Closing a flooded three-gear reduction box in a pool cleaner, this plate bears one end of each shaft. From the input axis, with the box's joint face as zero depth, the 12 mm input journal turns at 72 rpm, a fixed 8 mm idler pin stands 33.7 mm ahead and 7.3 mm up, reaching 6 mm past the face, and the 8 mm output shaft turns at 51 rpm, 74 mm ahead and 2.6 mm up; at motor stall the idler pin presses with about 230 N. The box offers a 4.1 mm round hole 27.25 mm below the input axis and a slot of the same width 93 mm from it, four screw pilots round its rim, and a motor sleeve with a 16.5 mm bore, whose mouth is 4 mm from the joint face, must end up in line with the input; 50,000 are made a year.

The plate is bearing, lid and locator in one, and works wet without grease. Acetal does all three, so no bushes are needed here. It is moulded, 2.5 mm thick.

A hollow spigot, 16.4 mm across, stands round the input journal and enters the motor sleeve by 7 mm. Because bore and spigot are one piece, the input shaft lines up with the motor whatever play the screws have. Two 4 mm pegs place the plate on the box. The round hole near the input fixes its position; the slot only stops it turning and takes up moulding scatter over the 93 mm.

Bosses 13 mm across lengthen the other two bores. The output bore is open and 8.5 mm long. The idler's is blind, so its pin cannot work out; 230 N on 8 × 6 mm is about 5 MPa. A shallow recess round the idler's thrust face clears the gear's gate mark.

The part in FreeCAD (millimetres):

```python
"""Back plate. Bears the input and the output shaft. Pegs place it on the gearbox, and its spigot places the gearbox in the drive sleeve.
Drawn in the robot's coordinates, x running astern and y up: the input axis stands at x = 131, y = 48.4. The last line mirrors the plate, which puts the joint face at z = -78, with the box beyond it and the spigot pointing to +z."""

import math
import FreeCAD as App
import Part
from FreeCAD import Vector

WALL = 2.5
SEAT_DRAFT = 0.55
CORNER = 1.2
PLAY = 0.2
CLEAR = 3.9
BOSS = 7.0
MODULE = 2
OUTER_TEETH = 30
REAR_TEETH = 44
BOX_MODULE, BOX_FACE, PINION_TEETH, BOX_TEETH = 1.5, 14, 19, 27
REAR_R = 1.1 * REAR_TEETH
REAR = (131, REAR_R)
REAR_GEAR_RISE = 2
SHAFT, HUB, HUB_PROUD = 8, 13, 0.25
GATE_RELIEF = 22
GATE_ROOM = 0.6
BOX_HUB_LENGTH = BOX_FACE + 2 * HUB_PROUD
SHAFT_BUSH_RIM = 1
BAY = 94
BOX_Y = BAY - SHAFT_BUSH_RIM - BOX_HUB_LENGTH - 0.5
BACK_Y = BOX_Y - WALL
PEG = 4
SPIGOT = 16.5
SPIGOT_Y = 67
INPUT_HEAD = 12
INPUT_JOURNAL = 8
OUTPUT_Y = 69.5


def slope(degrees):
    return math.tan(math.radians(degrees))


def polar(radius, degrees, centre=(0, 0)):
    return centre[0] + radius * math.cos(math.radians(degrees)), centre[1] + radius * math.sin(math.radians(degrees))


def bearing(a, b):
    return math.degrees(math.atan2(b[1] - a[1], b[0] - a[0]))


def between(a, ra, b, rb, way):
    """Centre of the gear that meshes with those at a and b; way 1 lies above their line, -1 below."""
    span = math.dist(a, b)
    return polar(ra, bearing(a, b) + way * math.degrees(math.acos((ra * ra + span * span - rb * rb) / (2 * ra * span))), a)


REAR_GEAR = polar(MODULE * (REAR_TEETH + OUTER_TEETH) / 2, 180 - REAR_GEAR_RISE, REAR)
IDLER = between(REAR_GEAR, BOX_MODULE * BOX_TEETH, REAR, BOX_MODULE * (BOX_TEETH + PINION_TEETH) / 2, 1)
BOX_ROOM = BOX_MODULE * (BOX_TEETH + 2) / 2 + 1.5
BOX_SCREWS = [polar(BOX_ROOM + 4, a, c) for c, angles in ((REAR_GEAR, (135, 225)), (REAR, (45, -25))) for a in angles]
BOX_PEGS = [polar(BOX_ROOM + 4, 90, REAR_GEAR), polar(BOX_ROOM + 4, 270, REAR)]


def post(places, d, z0, z1, draft=SEAT_DRAFT):
    """Round bosses or cored holes, d across at z0 and tapering toward z1."""
    height = abs(z1 - z0)
    way = Vector(0, 0, 1 if z1 > z0 else -1)
    if draft:
        return [Part.makeCone(d / 2, d / 2 - height * slope(draft), height, Vector(x, y, z0), way) for x, y in places]
    return [Part.makeCylinder(d / 2, height, Vector(x, y, z0), way) for x, y in places]


def hole(places, d, z0, z1, draft=0.0):
    return post(places, d, z0, z1, draft)


def cored(places, d, z0, z1):
    """Holes with the least draft, d across at z0."""
    return hole(places, d, z0, z1, SEAT_DRAFT)


def lead_in(places, d, z, way, size=0.5):
    """Chamfers the mouths, at z, of holes that run that way (1 or -1)."""
    return [Part.makeCone(d / 2 + size, d / 2 - 0.1, size + 0.1, Vector(x, y, z), Vector(0, 0, way)) for x, y in places]


def round_root(shape, z, radius=CORNER):
    """Rounds the corners in which the round bosses meet the face at z."""
    roots = [e for e in shape.Edges
             if isinstance(e.Curve, Part.Circle) and len(e.Vertexes) == 1 and abs(e.CenterOfMass.z - z) < 0.001]
    return shape.makeFillet(radius, roots)


def box_plan(reach):
    """Outline at that distance round the gearbox's three shafts."""
    corners = [Vector(x, y, 0) for x, y in (REAR_GEAR, REAR, IDLER, REAR_GEAR)]
    return Part.Face(Part.makePolygon(corners)).makeOffset2D(reach)


def thrust_face(place, z, way):
    """A shallow recess round the thrust face at z, for the vestige of the gear's gate"""
    recess = hole([place], GATE_RELIEF, z, z + way * GATE_ROOM, 30)[0]
    return recess.cut(post([place], HUB + 1, z + way * GATE_ROOM, z, 30))


r = SPIGOT / 2 - 0.05
plate = box_plan(BOX_ROOM + 2.3).translated(Vector(0, 0, BACK_Y)).extrude(Vector(0, 0, WALL))
part = plate.fuse(post(BOX_SCREWS + BOX_PEGS, BOSS + 1, BACK_Y, BOX_Y, 0)).removeSplitter()

spigot = Part.makeCylinder(r, BACK_Y - SPIGOT_Y - 1.4, Vector(*REAR, SPIGOT_Y + 1.4))
spigot = spigot.fuse(Part.makeCone(r - 0.8, r, 1.4, Vector(*REAR, SPIGOT_Y)))
part = part.fuse(post([REAR_GEAR, IDLER], HUB, BACK_Y, OUTPUT_Y) + [spigot]).removeSplitter()
part = round_root(part, BACK_Y)

part = part.fuse(post(BOX_PEGS, PEG, BOX_Y, BOX_Y + 3, 2)).removeSplitter()
part = part.cut(thrust_face(IDLER, BOX_Y, -1))
part = part.cut(hole([REAR_GEAR], SHAFT + PLAY, BOX_Y, OUTPUT_Y))
part = part.cut(cored([IDLER], SHAFT + PLAY, BOX_Y, OUTPUT_Y + 2))  # blind, so that the pin cannot work out
part = part.cut(hole([REAR], INPUT_HEAD + PLAY, SPIGOT_Y, BOX_Y))
part = part.cut(hole([REAR], INPUT_HEAD + 0.6, SPIGOT_Y, BOX_Y - INPUT_JOURNAL, 1))
part = part.cut(lead_in([REAR_GEAR, IDLER], SHAFT + PLAY, BOX_Y, -1))
part = part.cut(lead_in([REAR], INPUT_HEAD + PLAY, BOX_Y, -1))
part = part.cut(hole(BOX_SCREWS, CLEAR, BACK_Y, BOX_Y))

result = part.mirror(Vector(0, 0, 0), Vector(0, 0, 1))
Part.show(result)
```
